Inside a welded steel cabinet, a removable panel of electrical gear needs two level supports, one above the other. Design the support; both are the same.

It spans between two steel posts whose facing sides are 612 mm apart. Datum: midway between them, on the panel's rear face. The panel is 6 mm thick and is held by M8 x 16 screws from the front, at x = ±85 and ±250 mm, in one row for each support. Behind the panel there is 40 mm of free depth. Above and below the row, 30 mm each way is free.

Panel, gear and wiring weigh about 30 kg together. The panel may come out a few times in the machine's life, through the door in front, with no access from behind. Indoors, dry; 300 a year.

With no access from behind, the threads must be in the support itself. A flat bar does this without brackets: S235, 40 x 10 mm, sawn to 612 mm and welded to the posts at its ends.

The 10 mm thickness is set by the screws. An M8 x 16 through a 6 mm panel leaves 10 mm, which fills the thread and ends flush with the bar's back. Four holes at ±85 and ±250 mm are drilled and tapped on the bar's centre line.

The bar stands on edge, 40 mm high, so it is stiff against the weight. Half of 300 N, taken at mid-span on free ends, bends it with 150 × 612 / 4 = 23,000 N mm. Over a section modulus of about 2,650 mm³, this is 9 MPa.

The model, in CadQuery:

```python
"""Panel bar. X = 0 is midway between the posts, Y points up from the row of screws, and Z toward the panel: Z = 0 is the bar's back, and the panel's rear face is at Z = 10."""

import cadquery as cq

POST, POST_AT = (80, 160, 6), (346, 315)  # wall
OPEN_X = 2 * POST_AT[0] - POST[0]
PANEL_SCREWS = ((-250, -85, 85, 250), 230)
BAR = (40, 10)

result = (
    cq.Workplane("XY")
    .box(OPEN_X, *BAR, centered=(True, True, False))
    .pushPoints([(x, 0) for x in PANEL_SCREWS[0]])
    .circle(8 / 2)
    .cutThruAll()
)
```
